A long toothed belt runs down the right side of a robot's forearm to the wrist pivot. It needs a cover that survives knocks from customers' workpieces.

Datum: the forearm's machined side face and the pivot; x forward, z up; mm.
- The face runs from x −368 to 52. It is 136 high at the rear, arches to a slimmer middle, and ends in a round of about 52 radius at the pivot.
- It has M4 threads at (−348, −32), (−265, −9), (−185, −1), (−190, 71), (−84, 50) and (31.5, ±31.5).
- Pulleys stand 16 mm out from the face. The screw on the pivot's pulley stands 19.8 mm out and must be reachable with the cover on.
- A Ø78 cap closes that access, with three M3 screws on Ø66, one straight up.
- IP54, with liquid gasket under the rim and the cap; 300 a year; no tool above 5,000 dollars.

An arched cover over 400 mm long, with bosses inside, would need an expensive press tool in sheet. In plastic it would need a mould, and it would take knocks less well. Sand cast A356 needs only a pattern, and just the rim is faced.

The outline follows the forearm's side, just inside its edge, so a casting that comes out slightly large does not overhang. The cover stands 23 mm out with a 3.5 mm crown. That leaves 19.5 mm inside, 3.5 mm more than the pulleys need. The pivot's screw would just touch the crown, but a Ø54 window lies there anyway for access, with three M3 threads round it for the cap.

Seven M4 screws hold the rim down along its length. Their bosses merge with the side wall, and the sunk heads bear 13 mm above the face. The sides have 2.5° of draft. So have the bosses, as straight ones would tear the sand when the pattern is lifted. It widens them from 11 mm at the rim to 12.7 mm at the crown.

CAD program (build123d, mm):

```python
"""Right forearm cover. The pivot lies at x = 690, z = 0 and the forearm's side face at y = -70; the cover stands out toward -y."""

import math
from build123d import *

FOREARM = 690
CLEAR = {3: 3.4, 4: 4.5, 5: 5.5, 6: 6.6, 8: 9, 10: 11, 12: 13.5, 16: 18}
COUNTERBORE = {3: 6, 4: 8, 5: 10, 6: 11, 8: 15, 10: 18, 12: 20}
RIM = 1  # the chamfer at the mouths of the screws' recesses
DRAFT = 1.5


def circle_of(d, count, start=0, at=(0, 0)):
    return angles_on(d, [start + 360 * k / count for k in range(count)], at)


def angles_on(d, angles, at=(0, 0)):
    return [(at[0] + d / 2 * math.cos(math.radians(a)), at[1] + d / 2 * math.sin(math.radians(a))) for a in angles]


def corners_of(a, b, at=(0, 0)):
    return [(at[0] + i * a / 2, at[1] + j * b / 2) for i, j in ((1, 1), (-1, 1), (-1, -1), (1, -1))]


PRONG_NOSE = 52
PRONG = [  # x, z, radius
    (322, 80, 22), (470, 92, 700), (640, PRONG_NOSE, 200), *((FOREARM + PRONG_NOSE, side * PRONG_NOSE, PRONG_NOSE - 1) for side in (1, -1)),
    (660, -PRONG_NOSE, 120), (505, 6, 330), (322, -56, 22),
]
PRONG_FACE = 70
COVER_FACE = 93
COVER_WALL = 3.5
COVER_EDGE = 8
COVER_GRIP, COVER_BOSS = 13, 11  # under the heads of its screws
COVER_SCREWS = [(342, -32), (425, -9), (505, -1), (500, 71), (606, 50), *angles_on(89, (45, -45), (FOREARM, 0))]
PIVOT = (FOREARM, 0)
PIVOT_WINDOW = 54
PIVOT_CAP_SCREWS = circle_of(66, 3, 90)
UNIT = {"x": Vector(1, 0, 0), "y": Vector(0, 1, 0), "z": Vector(0, 0, 1)}
ACROSS = {"x": Plane.YZ, "y": Plane.XZ, "z": Plane.XY}
CENTRE = [(0, 0)]


def point(axis, at, t):
    """The point at t on the line along axis; at gives the two other coordinates in order."""
    return Vector({"x": (t, *at), "y": (at[0], t, at[1]), "z": (*at, t)}[axis])


def spot(axis, at, t, way=1):
    """A place on that line whose z points along it, or against it."""
    return Plane(point(axis, at, t), ACROSS[axis].x_dir, UNIT[axis] * way).location


def spots(axis, places, t, way=1):
    return [spot(axis, at, t, way) for at in places]


def outline(corners):
    """A face from corners (x, y) or (x, y, radius)."""
    points, runs = [Vector(c[0], c[1]) for c in corners], []
    for k, corner in enumerate(corners):
        here, radius = points[k], corner[2] if len(corner) > 2 else 0
        back, on = (points[k - 1] - here).normalized(), (points[(k + 1) % len(points)] - here).normalized()
        half = math.radians(back.get_angle(on)) / 2
        if radius:
            leg = radius / math.tan(half)
            runs.append((here + back * leg, here + (back + on).normalized() * radius * (1 / math.sin(half) - 1), here + on * leg))
        else:
            runs.append((here,))
    edges = []
    for run, after in zip(runs, runs[1:] + runs[:1]):
        if len(run) == 3:
            edges.append(Edge.make_three_point_arc(*run))
        if (after[0] - run[-1]).length > 1e-6:
            edges.append(Edge.make_line(run[-1], after[0]))
    return Face(Wire(edges))


def oblong(x0, x1, y0, y1, radius=0):
    return [(x0, y0, radius), (x1, y0, radius), (x1, y1, radius), (x0, y1, radius)]


def centred(width, height, radius=0, at=(0, 0)):
    return [(*corner, radius) for corner in corners_of(width, height, at)]


def inset(corners, by):
    """The same outline, smaller by that much all round."""
    points = [Vector(c[0], c[1]) for c in corners]
    turn = math.copysign(1, sum(a.cross(b).Z for a, b in zip(points, points[1:] + points[:1])))
    moved = []
    for k, corner in enumerate(corners):
        a, b = (points[k] - points[k - 1]).normalized(), (points[(k + 1) % len(points)] - points[k]).normalized()
        inward = Vector(-a.Y - b.Y, a.X + b.X) * (turn / (1 + a.dot(b)))
        radius = max(corner[2] - by * turn * math.copysign(1, a.cross(b).Z), 1)
        moved.append((corner[0] + inward.X * by, corner[1] + inward.Y * by, radius))
    return moved


def radial(angle, start, end, width, at=(0, 0), radius=3):
    """The outline of a lug that points away from at; the angle counts from the first coordinate."""
    c, s = math.cos(math.radians(angle)), math.sin(math.radians(angle))
    return [(at[0] + r * c - w * s, at[1] + r * s + w * c, radius) for r, w, _ in oblong(start, end, -width / 2, width / 2)]


def prism(corners, axis, start, end, draft=0, edge=0, mode=Mode.ADD):
    """Extrudes an outline along an axis, with draft and a rounded far edge if given."""
    place = Pos(UNIT[axis] * start) * ACROSS[axis].location
    way = UNIT[axis] * math.copysign(1, end - start)
    face = place * outline(corners)
    face = face if face.normal_at().dot(way) > 0 else -face
    solid = extrude(face, abs(end - start), dir=way, taper=draft, mode=Mode.PRIVATE).solid()
    if edge:
        solid = solid.fillet(edge, max(solid.faces(), key=lambda f: f.center().dot(way)).edges())
    add(solid, mode=mode)
    return solid


def turned(profile, axis="z", places=CENTRE, edge=0, mode=Mode.ADD):
    """Revolves a profile of (diameter, along) or (diameter, along, radius); edge breaks its square outside corners."""
    profile = [p for p, before in zip(profile, profile[-1:] + profile) if p[:2] != before[:2]]
    points = [Vector(p[0] / 2, p[1]) for p in profile]
    turn = sum(a.cross(b).Z for a, b in zip(points, points[1:] + points[:1]))
    corners = []
    for k, here in enumerate(points):
        a, b = (here - points[k - 1]).normalized(), (points[(k + 1) % len(points)] - here).normalized()
        if edge and here.X and abs(a.dot(b)) < 1e-6 and a.cross(b).Z * turn > 0:
            corners += [tuple(here - a * edge)[:2], tuple(here + b * edge)[:2]]
        else:
            corners.append((here.X, here.Y, *profile[k][2:]))
    solid = revolve(Plane.XZ * outline(corners), Axis.Z, mode=Mode.PRIVATE).solid()
    add([solid.moved(place) for place in spots(axis, places, 0)], mode=mode)


def steps(outside, inside=()):
    """A turned profile from runs of (diameter, from, to), both listed the same way."""
    rim = [(d, t) for d, *ends in outside for t in ends]
    bore = [(d, t) for d, *ends in inside for t in ends] or [(0, rim[0][1]), (0, rim[-1][1])]
    return rim + bore[::-1]


def rod(d, start, end, axis="z", places=CENTRE, bore=0, edge=0, mode=Mode.ADD):
    turned(steps([(d, start, end)], [(bore, start, end)]), axis, places, edge, mode)


def drill(d, start, end, axis="z", places=CENTRE):
    rod(d, start, end, axis, places, mode=Mode.SUBTRACT)


def counterbore(d, start, seat_at, end, axis="z", places=CENTRE, mode=Mode.SUBTRACT):
    """The hole for a cap screw of size d whose head lies at seat_at."""
    turned(steps([(COUNTERBORE[d], start, seat_at), (CLEAR[d], seat_at, end)]), axis, places, mode=mode)


def face_off(axis, level, way, corners=None):
    """Machines away what stands beyond a level, all over or inside an outline."""
    prism(corners or centred(2000, 2000), axis, level, level + 60 * way, mode=Mode.SUBTRACT)


def break_round(d, level, way, axis, places=CENTRE, inside=False):
    """A chamfer of RIM round a faced boss, or inside the mouth of a recess; way points out of the metal."""
    if inside:
        turned([(0, level - way * RIM), (d, level - way * RIM), (d + 10 * RIM, level + 4 * way * RIM), (0, level + 4 * way * RIM)], axis, places, mode=Mode.SUBTRACT)
    else:
        turned([(d - 2 * RIM, level), (d + RIM, level), (d + RIM, level - 1.5 * way * RIM)], axis, places, mode=Mode.SUBTRACT)


def cover_outside(corners, axis, face, crown):
    """A cover as cast, with stock under its rim."""
    with BuildPart() as part:
        prism(corners, axis, face - math.copysign(2, crown - face), crown, DRAFT + 1, COVER_EDGE)
    return part.part


def cover_core(corners, axis, face, crown, screws):
    """The room under a cover; each screw has a boss that runs into the wall."""
    way, wall = math.copysign(1, crown - face), outline(corners).outer_wire()
    root = COVER_BOSS + 2 * abs(crown - face) * math.tan(math.radians(DRAFT + 1))  # the bosses widen by the draft from the rim to the crown
    with BuildPart() as core:
        prism(inset(corners, COVER_WALL + 0.5), axis, face - 2 * way, crown - way * COVER_WALL, DRAFT + 1, COVER_EDGE - COVER_WALL)
        for at in screws:
            outward = wall.closest_points(Vector(at))[0] - Vector(at)
            prism(radial(math.degrees(math.atan2(outward.Y, outward.X)), -root / 2, 20, root, at, root / 2 - 0.5), axis, crown, face - 3 * way, DRAFT + 1, mode=Mode.SUBTRACT)
    return core.part


def cover_holes(axis, face, crown, screws):
    way = math.copysign(1, crown - face)
    face_off(axis, face, -way)
    counterbore(4, crown + way, face + COVER_GRIP * way, face, axis, screws)


def forearm_cover_sizes(side):
    return inset(PRONG, 1.5), "y", side * PRONG_FACE, side * COVER_FACE


def cap_screws():
    return [(FOREARM + x, z) for x, z in PIVOT_CAP_SCREWS]


def make_left_forearm_cover():
    corners, axis, face, crown = forearm_cover_sizes(1)
    with BuildPart() as part:
        add(cover_outside(corners, axis, face, crown))
        add(cover_core(corners, axis, face, crown, COVER_SCREWS), mode=Mode.SUBTRACT)
        cover_holes(axis, face, crown, COVER_SCREWS)
        break_round(COUNTERBORE[4], crown, 1, axis, COVER_SCREWS, inside=True)
        drill(PIVOT_WINDOW, crown + 1, crown - 6, axis, [PIVOT])
        drill(3, crown + 1, crown - 5, axis, cap_screws())
    return part.part


with BuildPart() as part:
    add(mirror(make_left_forearm_cover(), Plane.XZ, mode=Mode.PRIVATE))

result = part.part
```
